Design the gear between a motor's pinion and the next wheel of a reducer. Distances are from the gear case's inner wall.

- It turns freely on a fixed steel pin, 2 mm in diameter, between the wall and a boss at 6.4 mm.
- Driven by a nylon pinion: module 0.6, 12 teeth, shift +0.3, 18 mm away, at 0.3 to 2.9 mm.
- Drives a wheel: module 0.6, 48 teeth, shift -0.3, 18 mm away, at 3.1 to 6.1 mm. Its own end play lets it stand up to 0.2 mm nearer the wall or 0.3 mm farther from it.
- Reduction wanted in each of these two meshes: 4:1.
- Motor torque 22 mN m at stall, about 5 mN m in normal work; motor speed up to 12,000 rpm.
- Greased for life, and quiet enough for a living room.
- 800,000 a year.

Two meshes of 4:1 at 18 mm centres call for a 48-tooth wheel and a 12-tooth pinion on one axis. I mould them as one piece, so no joint has to carry torque.

The pinion end decides the strength. At stall it passes 4 x 22 = 88 mN m, or 88 / 3.6 = 24 N at the teeth: about 24 / (2.7 x 0.6 x 0.35) = 42 MPa when end play leaves only 2.7 mm of the next wheel's 3 mm in mesh, and a quarter of that in normal work. Acetal bears this, and slides on a steel pin without a bush. The bore is 2.15 mm, for free running at 3,000 rpm.

The wheel is 2.5 mm wide with a shift of -0.3. The pinion takes +0.3 against undercut and runs on to 6.1 mm, which leaves 0.3 mm of end play below the boss, and at least 0.1 mm between my wheel and the next. A pinion that ends at 5.9 mm leaves 0.5 mm of end play, and that is too much: against the boss, the back of my wheel then stands at 3.0 mm, and the next wheel can come to 2.9 mm, so the two can rub. A pin gate on the web keeps its mark off the teeth. On a flat web the gate's stub would scrape the wall or the next wheel, so the gate has a dimple in the wheel's outer face, 3 mm across and 0.5 mm deep.

CAD program (CadQuery, mm):

```python
"""First gear. z = 0 is the wheel's outer face, which stands 0 to 0.3 mm from the gear case's inner wall; z runs away from the wall."""

import math
import cadquery as cq

FINE = 0.6
SHIFT = 0.3
BACKLASH = 0.06
GEAR_PIN = 2
PINION = 12
REDUCER_WHEEL = 48
FIRST_GEAR = (2.5, 6.1)  # face of the wheel, length with the pinion
GATE_R, GATE_D, GATE_DEPTH = 9, 3, 0.5  # the pin gate's dimple: distance from the axis, diameter, depth


def polar(r, angle):
    return r * math.cos(math.radians(angle)), r * math.sin(math.radians(angle))


def teeth(module, count, shift=0.0, z=0.0):
    """An involute gear's outline at height z, 20 degrees, with a tooth on +x."""
    pressure = math.radians(20)
    pitch = module * count / 2
    base, tip, root = pitch * math.cos(pressure), pitch + module * (0.9 + shift), pitch - module * (1.2 - shift)

    def half(r):
        roll = math.acos(min(1, base / r))
        return math.degrees((math.pi / 2 + 2 * shift * math.tan(pressure) - BACKLASH / module) / count + math.tan(pressure) - pressure - math.tan(roll) + roll)

    radii = (root, (max(root, base) + tip) / 2 - 0.1 * module, tip)
    outline = cq.Workplane("XY", origin=(0, 0, z)).moveTo(*polar(root, -half(root)))
    for k in range(count):
        up, down = ([polar(r, 360 * k / count + way * half(r)) for r in radii] for way in (-1, 1))
        outline = (
            outline.threePointArc(up[1], up[2])
            .lineTo(*down[2])
            .threePointArc(down[1], down[0])
            .lineTo(*polar(root, 360 * (k + 1) / count - half(root)))
        )
    return outline.close()


def cluster(count, pinion_module, pinion_count, face, length):
    """A wheel and its pinion in one piece."""
    wheel = teeth(FINE, count, -SHIFT).extrude(face)
    pinion = teeth(pinion_module, pinion_count, SHIFT, face).extrude(length - face)
    bore = cq.Workplane("XY").circle((GEAR_PIN + 0.15) / 2).extrude(length)
    return wheel.union(pinion).cut(bore)


def make_first_gear():
    gate = cq.Workplane("XY").center(GATE_R, 0).circle(GATE_D / 2).extrude(GATE_DEPTH)
    return cluster(REDUCER_WHEEL, FINE, PINION, *FIRST_GEAR).cut(gate)  # keeps the gate's stub below the outer face


result = make_first_gear()
```
